- Front cover of an air conditioner, facing into a cabinet; 900 m³/h of air enters and leaves through it.
- Datum: x from the middle, z from the underside, y forward from the case's lips.
- Case: 508 wide, 1167 high. A lower cover ends at z 329.5.
- The lips carry 3 mm foam. M4 standoffs end at y 10.8: x ±243, z 460 and 1057; x ±175, z 339.5 and 1156.
- Controller plate flat against the cover's back, x 88 to 232, z 992 to 1106, closing what lies behind the window: M4 at x 100, z 1013.5 and 1084.5. Display and plug fill x 113 to 211, z 1016 to 1082.
- Fan inlet: x -107, z 1018, inside a foam ring of 100 mm inner radius.
- Cooling coil: x -186 to 208, z 386 to 686. A foam seal touches the cover from z 674 up, a drip lip up to z 403.
- No opening may admit a 12.5 mm probe.
- 2,000 a year.

This cover has 315 air openings: 185 square holes and 130 slots. A turret punch is quick at such rows, so it cuts the 1.2 mm galvanised sheet. The press brake folds the edges, and powder coating follows.

The inlet holes are 10 mm square at 12 mm pitch. Their farthest corner lies 98 mm from the fan's axis, just inside the foam ring. Air passes at 0.25 / 0.0185 = 13.5 m/s.

The outlet has five rows of slots, 10 mm wide and at 45°, with 2 mm bars between them. Shorter slots fill the rows' ends. They open 0.081 m², so the air leaves at 3 m/s. They run from z 404 to 668, between drip lip and foam seal, so drops on the cover's back run down to the lip.

The edges fold back 10 mm. With the cover on its standoffs they end 2 mm from the lips and squeeze the foam by a third.

A window of 117 x 80 mm frames display and plug. Screw holes are 5.5 mm, to absorb the welded case's errors.

CAD program (CadQuery, mm):

```python
"""Upper cover.

x and z run as in the brief, but y runs back from the cover's face: the case's lips lie at y 12.
"""

from math import cos, radians, sin
import cadquery as cq

SHEET = 1.2  # every bend has an inside radius of one thickness
CORNER_EAR = 1
M4_LOOSE = 5.5
WIDTH = 508
HEIGHT = 1167
HALF = WIDTH / 2
SEAM_Z, SEAM_GAP, COVER_INSET, COVER_RETURN = 330, 1, 2, 10
COVER_X = (COVER_INSET - HALF, HALF - COVER_INSET)
UPPER_Z = (SEAM_Z + SEAM_GAP / 2, HEIGHT - COVER_INSET)
SCREW_EDGE = 11
SIDE_SCREW_X, END_SCREW_XS = HALF - SCREW_EDGE, (-175, 175)
UPPER_SCREW_ZS = (460, 1057)
SEAM_SCREW_Z = 339.5
UPPER_SCREWS = [(s * SIDE_SCREW_X, z) for s in (-1, 1) for z in UPPER_SCREW_ZS] + [(x, z) for x in END_SCREW_XS for z in (SEAM_SCREW_Z, HEIGHT - SCREW_EDGE)]
GRILLE_HOLE, GRILLE_PITCH = 10, 12
GRILLE_ROWS = (7, 9, 11, 13, 15, 15, 15, 15, 15, 15, 15, 13, 11, 9, 7)
SLOT_W, SLOT_PITCH, SLOT_ANGLE, SLOT_RISE, SLOT_COUNT = 10, 17, 45, 42, 22
SLOT_END_RISES = (25, 13)  # the two short slots at each end of a row
SLOT_ROWS, SLOT_ROW_PITCH, OUTLET_Z = 5, 53, 536
INNER_FAN = (-107, 1018)
CONTROL_Z = 1049
WINDOW_X, WINDOW, WINDOW_R = 168.5, (117, 80), 10
PLATE_SCREWS = [(100, CONTROL_Z - 35.5), (100, CONTROL_Z + 35.5)]


def polar(radius, angle, centre=(0, 0)):
    return centre[0] + radius * cos(radians(angle)), centre[1] + radius * sin(radians(angle))


def flange(centre, out, length, span, t=SHEET, ear=0):
    """A square bend and its leg, towards the back.
    centre: the middle of the bend's axis; out: the way out of the sheet; length: outside; ear: how far the leg overhangs its bend."""
    out = cq.Vector(*out)
    section = cq.Plane(origin=centre, xDir=out, normal=out.cross(cq.Vector(0, 1, 0)))
    return (
        cq.Workplane(section)
        .moveTo(t, 0)
        .lineTo(2 * t, 0)
        .threePointArc(polar(2 * t, -45), (0, -2 * t))
        .lineTo(0, -t)
        .threePointArc(polar(t, -45), (t, 0))
        .close()
        .extrude(span / 2, both=True)
        .moveTo(t, 0)
        .rect(t, length - 2 * t, centered=False)
        .extrude(span / 2 + ear, both=True)
    )


def grille_rows(centre):
    """The first hole of each row of a round grille, and the holes in that row."""
    return [((centre[0] - (count - 1) / 2 * GRILLE_PITCH, centre[1] + (row - (len(GRILLE_ROWS) - 1) / 2) * GRILLE_PITCH), count) for row, count in enumerate(GRILLE_ROWS)]


def grille_holes(centre):
    return [(x + k * GRILLE_PITCH, z) for (x, z), count in grille_rows(centre) for k in range(count)]


def slot_middles():
    """The middles of the slanted slots, by their length between centres."""
    rows = [OUTLET_Z + (r - (SLOT_ROWS - 1) / 2) * SLOT_ROW_PITCH for r in range(SLOT_ROWS)]
    full, *shorts = (rise / sin(radians(SLOT_ANGLE)) for rise in (SLOT_RISE, *SLOT_END_RISES))
    middles = {full: [((k - (SLOT_COUNT - 1) / 2) * SLOT_PITCH, z) for z in rows for k in range(SLOT_COUNT)]}
    for k, short in enumerate(shorts):
        x = (k + (SLOT_COUNT + 1) / 2) * SLOT_PITCH
        middles[short] = [polar(s * (short - full) / 2, SLOT_ANGLE, (s * x, z)) for s in (-1, 1) for z in rows]
    return middles


def cover(z):
    """The cover's sheet with its openings, and a return on each of its four edges."""
    bend = 2 * SHEET
    left, right = COVER_X[0] + bend, COVER_X[1] - bend
    low, high = z[0] + bend, z[1] - bend
    middle_x, middle_z = (left + right) / 2, (low + high) / 2

    sheet = (
        cq.Workplane("XZ", origin=(0, SHEET, 0))
        .pushPoints([(middle_x, middle_z)])
        .rect(right - left, high - low)
        .pushPoints(UPPER_SCREWS + PLATE_SCREWS)
        .circle(M4_LOOSE / 2)
        .pushPoints(grille_holes(INNER_FAN))
        .rect(GRILLE_HOLE, GRILLE_HOLE)
    )
    for length, spots in slot_middles().items():
        sheet = sheet.pushPoints(spots).slot2D(length + SLOT_W, SLOT_W, SLOT_ANGLE)
    sheet = sheet.extrude(SHEET)

    window = (
        cq.Workplane("XY", origin=(WINDOW_X, SHEET / 2, CONTROL_Z))
        .box(WINDOW[0], SHEET, WINDOW[1])
        .edges("|Y")
        .fillet(WINDOW_R)
    )

    return (
        sheet.cut(window)
        .union(flange((left, bend, middle_z), (-1, 0, 0), COVER_RETURN, high - low, ear=CORNER_EAR))
        .union(flange((right, bend, middle_z), (1, 0, 0), COVER_RETURN, high - low, ear=CORNER_EAR))
        .union(flange((middle_x, bend, low), (0, 0, -1), COVER_RETURN, right - left, ear=CORNER_EAR))
        .union(flange((middle_x, bend, high), (0, 0, 1), COVER_RETURN, right - left, ear=CORNER_EAR))
    )


result = cover(UPPER_Z)
```
